- Drives a toothed mast up and down: rack of module 4, 20° pressure angle, 40 wide.
- Sits on a 30 mm shaft turning at 70 rpm, with an 8 x 7 x 32 key. The shaft's distance from the rack can be set to suit.
- The mast should travel at about 260 mm/s.
- Peak tooth force is 6.2 kN, in either direction, many hundred times a shift.
- Housing plates stand 60 either side of the rack's middle. The pinion must not wander along its shaft.
- Grease lubrication, with cement dust about. 60 a year.

The speed gives the tooth count: 260 × 60/(π × 4 × 70) = 17.7. Eighteen teeth run at 264 mm/s, and they are just above the 17 at which a 20° gear starts to be undercut.

The face is 40 wide, like the rack. By the Lewis formula the root sees 6,200/(40 × 4 × 0.31) = 125 MPa, which C45 carries easily. Wear matters more, since the same few teeth meet the rack all day in dust, so the teeth are induction hardened.

A hub extends 20 mm to one side, with a radial M8 hole whose set screw bears on the key and stops the pinion from wandering. The hub is 56 across, below the 62 mm root circle, so the hob runs out freely over it.

The blank is turned, the keyway broached and the teeth hobbed. The bore is ground after hardening.

The part in build123d (millimetres):

```python
"""Pinion."""

import math
from build123d import *

X = Vector(1, 0, 0)
Z = Vector(0, 0, 1)
ORIGIN, CUT = ((0, 0, 0),), Mode.SUBTRACT


def both(size):
    return (-size, size)


def polar(radius, degrees):
    return (radius * math.cos(math.radians(degrees)), radius * math.sin(math.radians(degrees)))


SHAFT_D = 30
KEY_W = 8
KEYWAY_TOP = 18.3
MODULE = 4
PINION_TEETH = 18
PRESSURE_ANGLE = 20
BACKLASH = 0.3
TOOTH_PITCH, PINION_R = math.pi * MODULE, MODULE * PINION_TEETH / 2
RACK = 40
PINION_HUB = (56, 40)
PINION_SCREW = 30


def at(point=(0, 0, 0), z=Z, x=None):
    """The place whose own Z points along z and whose own X along x (upward, if left out)."""
    return Location(Plane(point, x_dir=x if x is not None else X if abs(z.Z) > 0.9 else Z, z_dir=z))


def outline(points):
    """A polygon, whichever way round its points are given."""
    points = list(points)
    area = sum(a[0] * b[1] - b[0] * a[1] for a, b in zip(points, points[1:] + points[:1]))
    return Face(Wire.make_polygon(points if area > 0 else points[::-1]))


def block(xs, ys, zs, mode=Mode.ADD):
    with Locations(tuple(sum(span) / 2 for span in (xs, ys, zs))):
        Box(*(abs(span[1] - span[0]) for span in (xs, ys, zs)), mode=mode)


def boss(d, start, end, way=Z, points=ORIGIN, mode=Mode.ADD):
    with Locations(*(at(Vector(p) + way * ((start + end) / 2), way) for p in points)):
        Cylinder(d / 2, abs(end - start), mode=mode)


def holes(d, points, way=Z, depth=None):
    """Holes from the points along way; without a depth they go right through."""
    boss(d, 0 if depth else -300, depth or 300, way, points, CUT)


def turned(profile, mode=Mode.ADD):
    """Revolves (radius, z) points about Z."""
    revolve(Plane.XZ * outline(profile), Axis.Z, mode=mode)


def keyed_bore():
    holes(SHAFT_D, ORIGIN)
    block((0, KEYWAY_TOP), both(KEY_W / 2), both(300), CUT)


def hub_bore(start, end):
    """A bore for the shaft, with a lead-in at each end, from end back to start."""
    r = SHAFT_D / 2
    return [(r + 1, end), (r, end - 1), (r, start + 1), (r + 1, start)]


def pinion_profile():
    tip, hub, end = PINION_R + MODULE, PINION_HUB[0] / 2, PINION_HUB[1]
    return [(tip - 1, -RACK / 2), (tip, 1 - RACK / 2), (tip, RACK / 2 - 1), (tip - 1, RACK / 2), (hub, RACK / 2), (hub, end - 1), (hub - 1, end)]


def pinion_gap():
    """One involute gap, about the X axis."""
    angle, root = math.radians(PRESSURE_ANGLE), PINION_R - 1.25 * MODULE
    base = PINION_R * math.cos(angle)
    radii = [base + (PINION_R + MODULE + 0.5 - base) * (k / 6) ** 2 for k in range(7)]
    at_base = (TOOTH_PITCH / 2 + BACKLASH) / 2 / PINION_R - math.tan(angle) + angle
    half = [math.degrees(at_base + math.tan(math.acos(base / r)) - math.acos(base / r)) for r in radii]
    with BuildSketch() as gap:
        with BuildLine():
            for side in both(1):
                Spline(*(polar(r, side * a) for r, a in zip(radii, half)))
                Spline(polar(base, side * half[0]), polar(root + 1.1, side * 0.9 * half[0]), polar(root, side * 0.45 * half[0]))
            Line(polar(radii[-1], -half[-1]), polar(radii[-1], half[-1]))
            Line(polar(root, -0.45 * half[0]), polar(root, 0.45 * half[0]))
        make_face()
    return gap.sketch


gap = pinion_gap()
with BuildPart() as pinion:
    turned(pinion_profile() + hub_bore(-RACK / 2, PINION_HUB[1]))
    with BuildSketch():
        with PolarLocations(0, PINION_TEETH, start_angle=180 / PINION_TEETH):
            add(gap)
    extrude(amount=RACK / 2, both=True, mode=CUT)
    keyed_bore()
    holes(8, [(0, 0, PINION_SCREW)], X, PINION_HUB[0])

result = pinion.part
```
